A welding gantry's floor track ends in two square tubes. Each tube end needs a piece that closes it and carries what is mounted there. Positions are (out from the track's middle, up from the floor), in mm.

- The tube is 200 x 200, from 245 to 445 out and 50 to 250 up.
- A 3 mm end sheet is fixed with M6 at (410, 150), (410, 235), (410, 377) and (450, 377). Its edge is at 448 out below 262 up and at 468 above; its top is at 400. Nothing may stand past it.
- At one end of the track, a 63 mm buffer with an M10 stud sits at (350, 358). It pushes with 12 kN along the track.
- Beside it a limit switch takes two M4, 26 apart upright, about (305, 358).
- A cable chain runs from 88 to 238 out, above 230. The end sheet is notched for it from 42 to 277 out.
- Left and right, both ends: 200 a year. Indoors, dusty.

One flat plate can do all of this, so it is laser cut from 20 mm S235 and welded over the tube's end. Every hole goes right through and is tapped, so the same plate turned over serves the other hand. One drawing covers all four places, and the buffer and switch holes stay empty where they aren't needed.

The buffer sets the thickness. It pushes 108 mm above the tube's top, where the plate is 163 mm wide. The moment is 12,000 x 108 = 1.3 million N mm. Divided by 163 x 20² / 6, that is about 119 MPa, roughly half of yield.

The upper part starts 282 mm out, 5 mm outside the sheet's notch. The lower part starts at 245 mm like the tube, which leaves 7 mm to the chain. Its outer edge steps from 445 to 468 mm at 262 mm up, so it backs the end sheet and stays within its outline.

The part in OpenSCAD (millimetres):

```openscad
// Track stop. Caps a bed beam and carries the end plate, and at the far end buffer and limit switch.

$fn = 96;
eps = 0.01;

BEAM = 200;
BEAM_X = 345;
BEAM_Z = 150;
BED_SIDE = BEAM_X + BEAM / 2;
BED_INSIDE = BEAM_X - BEAM / 2;
BED_TOP = BEAM_Z + BEAM / 2;
GUARD_X = 468;
GUARD_TOP = 400;
GUARD_STEP = 262;
STOP_T = 20;
BUFFER_X = 350;
BUFFER_Z = 358;
SWITCH_X = 305;
TRACK_BUFFER = [63, 10];
NOTCH_X = [42, 277];
END_SCREWS = [[410, 150], [410, 235], [410, 377], [450, 377]];

// Holes through a plate of thickness t on z = 0.
module holes(points, d, t) {
    for (p = points)
        translate([p[0], p[1], -eps])
            cylinder(d = d, h = t + 2 * eps);
}

SWITCH_SCREWS = [[0, -13], [0, 13]];

low = BED_TOP - BEAM;
step = NOTCH_X[1] + 5;

difference() {
    linear_extrude(STOP_T)
        polygon([
            [BED_INSIDE, low],
            [BED_SIDE, low],
            [BED_SIDE, GUARD_STEP],
            [GUARD_X, GUARD_STEP],
            [GUARD_X, GUARD_TOP],
            [step, GUARD_TOP],
            [step, BED_TOP],
            [BED_INSIDE, BED_TOP]
        ]);

    holes([[BUFFER_X, BUFFER_Z]], TRACK_BUFFER[1], STOP_T);
    translate([SWITCH_X, BUFFER_Z, 0])
        holes(SWITCH_SCREWS, 4, STOP_T);
    holes(END_SCREWS, 6, STOP_T);
}
```
